A lift's carriage needs a front cover that touches nothing between foot and head, because plates on the moving carriage pass round it on both sides. Distances are in front of the mast's axis. The plates pass behind the cover at 162 mm, with screw heads out to 167 mm within 60 mm of the middle, and again in front of it at 225 mm. Beside it they leave 165 mm to each side. The cover is 270 mm wide, like the column behind it. The rear edges lie at 170 mm and each needs a flat seat for a 14 mm rubber strip. Brackets at both ends of the 3,240 mm mast, with their faces at 214 mm, each take two M5 screws, 160 mm apart and 21 mm from the end. A hood laps over the top 30 mm, which stand above the mast, and takes two M5 screws, 100 mm apart and halfway up the lap. A hand that leans on the middle with 20 N may push it in by 1 mm. 200 a year.

The span of 3.2 m with no support in between decides this shape. A flat face with short sides would be soft, so I spread the metal in depth: the middle of the face is raised by 22 mm over 36 degree slopes, and the rear edges turn in as 20.5 mm lips. The section is then 45.5 mm deep and has a second moment of about 133,000 mm4 in 1.5 mm sheet. At the middle 20 N bend the whole cover by 20 x 3,198³ / (48 x 210,000 x 133,000) = 0.5 mm.

The hand also dents the flat face, which is 209 mm wide between its folds. With a plate stiffness of 64,900 N mm for 1.5 mm sheet, and edges that are free to turn, that is 0.017 x 20 x 209² / 64,900 = 0.2 mm. The middle therefore gives about 0.7 mm, within the 1 mm allowed. Sheet of 1 mm would bend by 0.7 mm and dent by 0.8 mm, which is 0.5 mm too much in all.

The face stands at 215.5 mm, 9.5 mm short of the moving plates, and its back lies on the brackets at 214 mm. The hood is 315.8 mm long inside, which leaves only 0.3 mm over cover and column before paint, so I ask its designer for 316.3 mm. At the foot the cover overhangs its plate by 0.5 mm, and stays closed.

The lips lie at 170 mm and seat the rubber strips on the 14 mm that stay flat beside the bends. On 20.5 mm lips the strips sit 0.5 mm nearer the middle than on 20 mm ones. I ask the column's designer to move the strips that they press on by the same 0.5 mm.

It is DC01, laser cut and folded with six bends of 5 mm inside radius, then powder coated. The bracket screws go through upright slots of 8.5 x 5.5 mm, since two ends of a long welded mast never match exactly. Two clinch nuts at the top hold the hood.

The model, in CadQuery:

```python
"""Front cover."""

import math
import cadquery as cq

FRONT_T = 1.5  # in 1 mm sheet the face gives too far under a hand
CLEAR = {3: 3.4, 4: 4.5, 5: 5.5, 6: 6.6, 8: 9, 10: 11, 12: 13}  # ISO 273 clearance holes
CLINCH = {4: (5.4, 7.9, 2), 5: (6.4, 8.7, 2), 6: (8.7, 11, 4)}  # shank, body, height
COLUMN_HALF = 135
FRONT_X = (-193.5, -170)  # puts the back of the face on the brackets at -214
CROWN, CROWN_SLOPE, FRONT_LIP = 22, 36, 20.5  # the lip keeps 14 flat beside its bend
NOSE_X, NOSE_HALF = FRONT_X[0] - CROWN, COLUMN_HALF - CROWN / math.tan(math.radians(CROWN_SLOPE))
COLUMN_R = 5  # inside radius of the full-length bends
HOOD_LAP = 30
CLEAT_BOLT = (32, 50)
CLEAT_SCREW = (80, 21)
MAST_L = 3240
COVER_L = MAST_L + HOOD_LAP


def both(half):
    return -half, half


CROWN_LINE = [(FRONT_X[0], COLUMN_HALF), (NOSE_X, NOSE_HALF), (NOSE_X, -NOSE_HALF), (FRONT_X[0], -COLUMN_HALF)]
COVER_SCREWS = [(y, z) for z in (CLEAT_SCREW[1], MAST_L - CLEAT_SCREW[1]) for y in both(CLEAT_SCREW[0])]
HOOD_SCREWS = [(y, MAST_L + HOOD_LAP / 2) for y in both(CLEAT_BOLT[1])]

edge, half = FRONT_X[1], COLUMN_HALF

# Closed tube with the bends rounded, then opened between the lips
part = (
    cq.Workplane("XY")
    .polyline([(edge, half), *CROWN_LINE, (edge, -half)])
    .close()
    .extrude(COVER_L)
    .edges("|Z")
    .fillet(COLUMN_R + FRONT_T)
    .faces("|Z")
    .shell(-FRONT_T)
)
opening = (
    cq.Workplane("XY")
    .center(edge, 0)
    .rect(4 * FRONT_T, 2 * (half - FRONT_LIP))
    .extrude(COVER_L)
)
part = part.cut(opening)

# Screw slots that take up the scatter of the bends and welds between two pieces
face = cq.Workplane("YZ", origin=(NOSE_X, 0, 0))
slots = face.pushPoints(COVER_SCREWS).slot2D(CLEAR[5] + 3, CLEAR[5], 90).extrude(FRONT_T)
holes = face.pushPoints(HOOD_SCREWS).circle(CLINCH[5][0] / 2).extrude(FRONT_T)

result = part.cut(slots).cut(holes)
```
